Here is the link between a small motor and a vacuum nozzle that picks up 3 mm stones. Heights are from the nozzle's tip at rest, on the motor's axis.

The motor's hollow shaft is 5 mm in diameter and ends at 32 mm. A bracket starts at 41 mm. The nozzle is a tube, 2.97 mm in diameter up to 14 mm and 3.97 mm from there to 24 mm. It has a flat 1.5 mm from the axis on the thicker length. It slides up by 4 mm against a spring of 3.8 mm outside diameter, which bears on the shaft's end. The step at 14 mm is its lower stop.

Turn the nozzle with up to 0.1 N m, and keep sideways play at the tip under 0.05 mm. Eight per machine make 1,200 a year.

Three bores must share one axis: 5 mm for the shaft, 3.98 mm for the thick part of the nozzle and its spring, and 2.98 mm for the thin part. I turn the holder from C360 brass and ream all three in one chucking. Brass also runs well against a sliding steel tube without oil, which would foul the vacuum.

The shaft seats on a shoulder at 32 mm, so every nozzle has the same height without setting. The floor at 14 mm is the nozzle's stop. The nozzle is guided from 9 to 24 mm. Plain 3 and 4 mm bores would leave 0.03 mm play and let the tip move 0.015 + 9 × 0.03 / 15 = 0.033 mm to each side, which is 0.066 mm in all and misses the 0.05 mm limit by 0.016 mm. So I ream the two guide bores to 2.98 and 3.98 mm, +0.01/0. With 0.01 mm play the tip moves 2 × (0.005 + 9 × 0.01 / 15) = 0.022 mm in all; with the bores at their largest the play is 0.02 mm, and the tip moves 2 × (0.01 + 9 × 0.02 / 15) = 0.044 mm.

A 2.5 mm pin pressed across the bore at 22.5 mm lies along the flat and turns the nozzle. An M3 set screw grips the shaft. The top ends at 39 mm, 2 mm below the bracket; the nose tapers to 5 mm.

CAD program (build123d, mm):

```python
"""Nozzle holder. The end of the stepper's hollow shaft seats on its shoulder; the two bores below guide the quill."""

import math
from build123d import *

UP = (0, 0, 1)
RIGHT = (1, 0, 0)
REAR = (0, 1, 0)
CUT = Mode.SUBTRACT
NEMA11_SHAFT = 5
HOLDER_RUN, HOLDER_FLOOR, SHAFT_END, HOLDER_SCREW_H, KEY_PIN_H = (9, 39), 14, 32, 35.5, 22.5
GUIDE_D = 2.98  # reamed +0.01/0, for the quill's 2.97 mm length
BODY_GUIDE_D = 3.98  # reamed +0.01/0, for its 3.97 mm length
QUILL_FLAT = 1.5
KEY_PIN = (2.5, 6)
PRESS_SEAT = {2.5: 2.48, 3: 2.98, 4: 3.98, 5: 4.97, 8: 7.97}
SLIP = 0.02
KEY_PIN_SEAT = PRESS_SEAT[KEY_PIN[0]]
KEY_PIN_Y = QUILL_FLAT + SLIP + KEY_PIN[0] / 2


def pair(distance, middle=0):
    return (middle - distance / 2, middle + distance / 2)


HERE = Location()


def extent(size):
    """From and to: a single size lies about zero."""
    return tuple(sorted(size)) if isinstance(size, tuple) else pair(size)


def outline(points, radius=0):
    with BuildSketch() as sketch:
        with BuildLine():
            Polyline(*points, close=True)
        make_face()
        if radius:
            fillet(sketch.vertices(), radius)
    return sketch.sketch


def circles(diameter, centres=((0, 0),)):
    with BuildSketch() as sketch:
        with Locations(*[centre[:2] for centre in centres]):
            Circle(diameter / 2)
    return sketch.sketch


def prism(axis, sketch, along, mode=Mode.ADD, at=HERE):
    """Extrudes a sketch along x (drawn in y, z), y (drawn in x, z) or z (drawn in x, y)."""
    plane, way = {"x": (Plane.YZ, RIGHT), "y": (Plane.XZ, REAR), "z": (Plane.XY, UP)}[axis]
    start, end = extent(along)
    extrude(at * Pos(Vector(way) * start) * plane.location * sketch, end - start, dir=(at * Pos(way)).position - at.position, mode=mode)


def turned(profile, mode=Mode.ADD):
    """Revolves a profile of (diameter, z) about z."""
    revolve(Plane.XZ * outline([(d / 2, z) for d, z in profile]), Axis.Z, mode=mode)


def seat(diameter, start, end, at=HERE, lead=0.4):
    """A bore along z with a lead-in chamfer at its start."""
    into = math.copysign(lead, end - start)
    profile = outline([(0, start), (diameter / 2 + lead, start), (diameter / 2, start + into), (diameter / 2, end), (0, end)])
    revolve(at * (Plane.XZ * profile), Axis(at), mode=CUT)


HOLDER_PROFILE = [(5, HOLDER_RUN[0]), (8, HOLDER_FLOOR), (8, KEY_PIN_H - 5), (10, KEY_PIN_H - 3), (10, SHAFT_END - 3), (12, SHAFT_END - 1), (12, HOLDER_RUN[1])]

with BuildPart() as holder:
    turned([(GUIDE_D, HOLDER_RUN[0]), *HOLDER_PROFILE, (BODY_GUIDE_D, HOLDER_RUN[1]), (BODY_GUIDE_D, HOLDER_FLOOR), (GUIDE_D, HOLDER_FLOOR)])
    seat(NEMA11_SHAFT, HOLDER_RUN[1], SHAFT_END, lead=0.3)
    prism("y", circles(3, [(0, HOLDER_SCREW_H)]), (0, -10), CUT)
    prism("x", circles(KEY_PIN_SEAT, [(KEY_PIN_Y, KEY_PIN_H)]), 12, CUT)

result = holder.part
```
